A robot's cast shoulder is a right-angle bend, cut off at a slant so that fitters can reach inside. This piece closes the opening. Datum: the cover's rim plane, 1 mm above the casting's cut face; z points outward, y runs along the slope.

1. The casting's two legs are 154 mm across at the bend, and the cut lies at 45° to both. Their axes cross 13 mm below the datum. The leg toward −y swells smoothly, to 162 mm across at 50 mm from that crossing and 170 mm at 96 mm; the other keeps its 154 mm. The outside of the bend has a 52 mm radius, and the cover continues this shape flush.
2. Foam gasket, 1.5 mm thick when free, to be squeezed to 1 mm and no further.
3. Four tapped M4 holes at x ±59, y ±42, for 8 mm of thread; heads below the surface.
4. A status lens lies along y in the middle: a slot 84 by 14 mm near the rim, opening outward by 0.75° a side.
5. Coolant splash, IP67.
6. 150 a year; any tool may open in one line only.

The shape is a deep, curved shell with a flat rim, which suits moulding if everything pulls square to that rim. I choose PC-ABS with a 3 mm wall that follows the casting's outline, about 74 mm high at the crown.

The screws sit in deep wells, 8 mm across at the floor for 7 mm heads and drafted 0.75°, so no slide is needed. Each floor is 3 mm thick, so an M4×12 screw passes 3 mm of floor and 1 mm of gasket and leaves 8 mm in the casting. Where a well runs out into the curved skin its lip would be a feather edge, so it is rounded 0.4 mm.

Round every screw a 6.7 mm land stands 1 mm below the rim. It goes through the gasket and seats on metal, so the foam is squeezed by a third and no more, as long as the land itself holds. It is a plastic ring of only 19 mm²: the 3 N m usual for a steel M4 screw would press on it with some 3750 N, over 190 MPa, and crush it, as PC-ABS yields at about 55 MPa. So the screws are driven dry to 0.4 N m, which gives 500 N and 26 MPa. A small rib and peg inside give the plastic its way in clear of the gasket.

The part in FreeCAD (millimetres):

```python
"""Shoulder cover."""

import math
import FreeCAD as App
import Part
from FreeCAD import Vector

CLEAR = 4.5
HEAD = 7
SHOULDER_Z = 245
SEAT = [121, 96]  # each joint's mounting face, from the base face or from its knuckle's centre
SEAM = 2
COVER_WALL = 3
COVER_FLOOR = 3
GASKET_T = 1
LAND = 1.1
WELL_ROUND = 0.4  # at the mouth of each screw's well, whose lip would be a feather edge
GATE_RIB = (2.4, 12)  # inside each cover, so that its gate keeps off the gasket: width, reach
MOULD_DRAFT = 0.75
LIGHT_W, LIGHT_L = 14, 84  # status light

HUB = SHOULDER_Z - SEAT[0]

# A rounded right-angle bend: its barrel runs along +y and its limb along +z, both as rows of (distance, radius)
BARREL = ((0, 77), (50, 81), (SEAT[1], 85))
LIMB = ((0, 77), (HUB - SEAM, 77))
BLEND = 14  # inside the bend
CROWN = 52  # outside the bend
CUT = (45, -12)  # the cover's face: its tilt from +y toward +z, its distance from the centre
THREAD = 4
SPOTS = [(-59, 42), (59, 42), (-59, -42), (59, -42)]  # screws on that face: across, toward the limb
GATE_Y = -103 + GATE_RIB[1]

SLOPE = math.tan(math.radians(MOULD_DRAFT))
TILT = math.radians(CUT[0])
INWARD = Vector(0, math.cos(TILT), math.sin(TILT))
# The cover's own frame, on top of its gasket; its z points out of the casting
RIM = App.Placement(INWARD * (CUT[1] - GASKET_T), App.Rotation(Vector(1, 0, 0), 90 + CUT[0]))


def radius_at(rows, s):
    """The radius at s along a leg, on a smooth curve through its rows."""
    s = min(max(s, 0), rows[-1][0])
    rates = [(b[1] - a[1]) / (b[0] - a[0]) for a, b in zip(rows, rows[1:])]
    slopes = [0, *(2 * p * q / (p + q) if p * q > 0 else 0 for p, q in zip(rates, rates[1:])), rates[-1] / 2]
    k = max(i for i in range(len(rates)) if rows[i][0] <= s)
    (s0, r0), (s1, r1) = rows[k], rows[k + 1]
    t, h = (s - s0) / (s1 - s0), s1 - s0
    return (1 + 2 * t) * (1 - t) ** 2 * r0 + t * (1 - t) ** 2 * h * slopes[k] + t * t * (3 - 2 * t) * r1 + t * t * (t - 1) * h * slopes[k + 1]


def spline(points, first, last, step):
    """A cubic spline through evenly spaced points, with its exact derivatives at both ends."""
    n = len(points) - 1
    slopes = [first] + [(points[i + 1] - points[i - 1]) * (0.5 / step) for i in range(1, n)] + [last]
    for _ in range(60):
        for i in range(1, n):
            slopes[i] = ((points[i + 1] - points[i - 1]) * (3 / step) - slopes[i - 1] - slopes[i + 1]) * 0.25
    after = [p + m * (step / 3) for p, m in zip(points, slopes)]
    before = [p - m * (step / 3) for p, m in zip(points, slopes)]
    poles = [points[0], after[0]] + [after[i] * 2 - before[i + 1] for i in range(1, n)] + [before[n], points[n]]
    curve = Part.BSplineCurve()
    curve.buildFromPolesMultsKnots(poles, [4] + [1] * (n - 1) + [4], [i * step for i in range(n + 1)], False, 3)
    return curve.toShape()


def knuckle_sections(wall, past):
    """Half sections from the barrel's end, fanning round the bend, to the limb's end; past lengthens the two legs."""
    lengths = BARREL[-1][0] + past, LIMB[-1][0] + past
    nominal, short = BARREL[0][1], min(lengths)
    ball = nominal - wall

    def point(leg, share, turn):
        inward, across = math.cos(turn), math.sin(turn)
        outward = min(inward, 0)
        bend = math.hypot((CROWN - wall) * outward, (BLEND + wall) * math.sqrt(1 - outward ** 2))
        centre, arc = ball * inward + bend, bend * math.pi / 4
        pace = (short - centre + arc) / short * lengths[leg]
        run = pace * share + (lengths[leg] - centre + arc - pace) * share ** 3
        swing = math.pi / 4 + min(run, arc) / bend
        along, aside = centre - bend * math.cos(swing) + max(run - arc, 0), centre - bend * math.sin(swing)
        gone = min(share * lengths[leg] / short, 1)
        own = 0.5 + 0.75 * gone - 0.25 * gone ** 3
        (y, z), weight = ((along, aside), own) if leg == 0 else ((aside, along), 1 - own)
        barrel, limb = weight * (radius_at(BARREL, y) - nominal), (1 - weight) * (radius_at(LIMB, z) - nominal)
        return Vector((ball + barrel + limb) * across, y + limb * inward, z + barrel * inward)

    def shares(length):
        count = round(8 * (length / short) ** 0.55)
        lead = min(short / 8 * count / length, 1)
        return [lead * i / count + (1 - lead) * (i / count) ** 2.5 for i in range(count + 1)]

    def half(leg, share):
        step = math.pi / 10
        points = [point(leg, share, i * step) for i in range(11)]
        ways = [(point(leg, share, t + 0.001) - point(leg, share, t - 0.001)) * 500 for t in (0, math.pi)]
        return spline(points, ways[0], ways[1], step)

    return [half(0, s) for s in shares(lengths[0])[:0:-1]] + [half(1, s) for s in shares(lengths[1])]


def skin(wall=0, past=0):
    """The link's outer body, or with a wall the room inside it, in the cover's frame."""
    halves = knuckle_sections(wall, past)
    origin, across = Vector(0, 0, 0), Vector(1, 0, 0)
    side = Part.makeLoft([Part.Wire([h]) for h in halves], False, False, False, 8).Faces[0]
    ends = [Part.Face(Part.Wire([h, h.mirror(origin, across)])) for h in (halves[0], halves[-1])]
    body = Part.Compound([side, side.mirror(origin, across)] + ends)
    body.sewShape(1e-4)
    return Part.Solid(body.Shells[0]).transformed(RIM.inverse().toMatrix())


def above(z):
    return Part.makeBox(600, 600, 300, Vector(-300, -300, z))


def slot(start, end, radius):
    way = (end - start).normalize() * radius
    side = Vector(-way.y, way.x, 0)
    return Part.Wire([
        Part.LineSegment(start - side, end - side).toShape(),
        Part.Arc(end - side, end + way, end + side).toShape(),
        Part.LineSegment(end + side, start + side).toShape(),
        Part.Arc(start + side, start - way, start - side).toShape(),
    ])


def drafted_slot(start, end, width, height):
    """A slot between two centres that widens upward with the mould's draft."""
    up = Vector(0, 0, height)
    return Part.makeLoft([slot(start, end, width / 2), slot(start + up, end + up, width / 2 + height * SLOPE)], True, True)


def cover_outside():
    """The skin beyond the cover's rim, with the drafted wells of the screws."""
    head = (HEAD + 1) / 2
    wells = []
    for x, w in SPOTS:
        wells.append(Part.makeCylinder(CLEAR / 2, COVER_FLOOR + 1, Vector(x, w, -1)))
        wells.append(Part.makeCone(head, head + 90 * SLOPE, 90, Vector(x, w, COVER_FLOOR)))
    return skin().common(above(0)).cut(wells)


def cover_room():
    room = skin(COVER_WALL, 2).common(above(-GASKET_T))
    # Screw bosses, each tied to the wall beside it
    ribs = []
    for x, w in SPOTS:
        way = Vector(x, w / 2.5, 0).normalize()
        start = Vector(x, w, -2)
        ribs.append(drafted_slot(start, start + way * 28, THREAD * 2 + 3, 90))
    ribs.append(drafted_slot(Vector(0, GATE_Y - 2 * GATE_RIB[1] - 0.2, GASKET_T), Vector(0, GATE_Y + 0.2, GASKET_T), GATE_RIB[0] + 0.2, 50))
    return room.cut(ribs)


def light_window():
    reach = (LIGHT_L - LIGHT_W) / 2
    return drafted_slot(Vector(0, -reach, -2), Vector(0, reach, -2), LIGHT_W, 100)


def cover_lands():
    """They pass through the gasket and take the screws' force; the gate's peg stands with them."""
    lands = []
    for x, w in SPOTS:
        base = Vector(x, w, -GASKET_T)
        lands.append(Part.makeCylinder(CLEAR / 2 + LAND, GASKET_T, base).cut(Part.makeCylinder(CLEAR / 2, GASKET_T, base)))
    lands.append(Part.makeCylinder(GATE_RIB[0] / 2, 2 * GASKET_T, Vector(0, GATE_Y, -GASKET_T)))
    return lands


def well_mouths(cover):
    """The edges in which the screws' wells run out into the skin."""
    mouths = []
    for e in cover.Edges:
        if isinstance(e.Curve, Part.BSplineCurve):
            middle = e.discretize(3)[1]
            if any(math.hypot(middle.x - x, middle.y - w) < HEAD / 2 + 1.1 for x, w in SPOTS):
                mouths.append(e)
    return mouths


def make_cover():
    cover = cover_outside().cut(cover_room())
    cover = cover.fuse(cover_lands()).removeSplitter()
    cover = cover.cut(light_window()).removeSplitter()
    return cover.makeFillet(WELL_ROUND, well_mouths(cover))


result = make_cover()
Part.show(result)
```
